One wall of a robot arm's turret carries the servo that works the elbow. Coordinates are forward from the swing axis, then up from the underside of the turret's floor.
- Servo shaft at (20.5, 30.8), pointing inward through the wall. Case 22.5 x 12 mm, lying level, its middle at (15.25, 30.8); M2 ear screws 14 mm either side of that; M3 screws for a nut keeper 10 mm above and below it.
- Floor, 3 mm thick: tabs 12 mm long, centred at (-9, 1.5) and (17, 1.5).
- Two cross walls, 3 mm thick, at 30 and -22 forward: tabs 4.5 mm high, centred 2.25 and 17.55 up. Each takes an M3 screw at 9.8 up.
- A fixed platform lies 5.7 mm below the datum, and the turret turns over it.
- Servo stall torque 0.18 N m. Dry, indoors.
- Quantity: one.

Everything on this wall is a position in one plane, so a laser-cut 3 mm acrylic plate does the job. Only the ear holes are drilled afterwards, to 2.2 mm.

The servo window is 23 x 12.5 mm, 0.25 mm clear all round, so the ear screws locate the servo and carry its torque: 0.18 / 0.028 = 6.4 N each. Slots for the floor and the cross walls are 0.2 mm larger than their tabs. The tabs take the shear, and one 3.3 mm hole per cross wall lets a screw pull the joint together.

The outline is a plain rectangle, 62 x 48.5 mm with 2 mm corners, drawn round those cuts. It leaves 3.4 mm outside the cross-wall slots, 3.1 mm under the floor slots and about 2.9 mm above the upper M3 hole. The lower edge ends 3.2 mm under the datum, 2.5 mm clear of the platform.

The part in CadQuery (millimetres):

```python
"""Left side. x runs forward from the swing axis and y up from the ground: the underside of the turret's floor is at y = 107.2."""

import cadquery as cq

SHEET = 3  # acrylic, for the chassis and the arm
CLEAR = 3.3
FIT = 0.2  # play of a tab in its slot
TYRE_D = 65
MOTOR_HIGH = 22
AXLE_Z = TYRE_D / 2
POST_HIGH = 30
LOWER_Z = AXLE_Z + MOTOR_HIGH / 2
UPPER_Z = LOWER_Z + SHEET + POST_HIGH
SERVO_LONG = 22.5
SERVO_WIDE = 12
SPLINE_TOP = 11.7
WINDOW = (23, 12.5)
EAR_PITCH = 28
EAR_HOLE = 2.2
COLLAR_SCREW = 10
SHAFT_OFFSET = (SERVO_LONG - SERVO_WIDE) / 2
PLATFORM_SCREW_LONG = 25
PLATFORM_Z = UPPER_Z + PLATFORM_SCREW_LONG - SHEET
SIDE_FRONT = 35
SIDE_REAR = -27
SIDE_BOTTOM = 104
SIDE_TOP = 152.5
STRUT_U = (30, -22)
STRUT_TOP, STRUT_TAB, STRUT_SCREW_Z = 127, 4.5, 117
FLOOR_TABS, FLOOR_TAB = (-9, 17), 12
SHOULDER = cq.Vector(20.5, 138)
FLOOR_Z = PLATFORM_Z + SPLINE_TOP - SHEET


def holes(diameter, *points):
    return cq.Workplane("XY").pushPoints(points).circle(diameter / 2).extrude(SHEET)


def slots(length, width, *points):
    """Slots for tabs of this size."""
    return cq.Workplane("XY").pushPoints(points).rect(length + FIT, width + FIT).extrude(SHEET)


def servo_window(x, y):
    """The window for an SG90, and the holes for the screws of its ears and its collar."""
    return (
        cq.Workplane("XY")
        .center(x, y)
        .rect(*WINDOW)
        .extrude(SHEET)
        .union(holes(EAR_HOLE, *[(x + along, y) for along in plus_minus(EAR_PITCH)]))
        .union(holes(CLEAR, (x, y + COLLAR_SCREW), (x, y - COLLAR_SCREW)))
    )


def plus_minus(size):
    return (-size / 2, size / 2)


STRUT_TABS_Z = (FLOOR_Z + STRUT_TAB / 2, STRUT_TOP - STRUT_TAB / 2)

plate = (
    cq.Workplane("XY", origin=(SIDE_REAR, SIDE_BOTTOM, 0))
    .box(SIDE_FRONT - SIDE_REAR, SIDE_TOP - SIDE_BOTTOM, SHEET, centered=False)
    .edges("|Z")
    .fillet(2)
    .cut(servo_window(SHOULDER.x - SHAFT_OFFSET, SHOULDER.y))
    .cut(slots(FLOOR_TAB, SHEET, *[(u, FLOOR_Z + SHEET / 2) for u in FLOOR_TABS]))
    .cut(slots(SHEET, STRUT_TAB, *[(u, z) for u in STRUT_U for z in STRUT_TABS_Z]))
    .cut(holes(CLEAR, *[(u, STRUT_SCREW_Z) for u in STRUT_U]))
)

result = plate
```
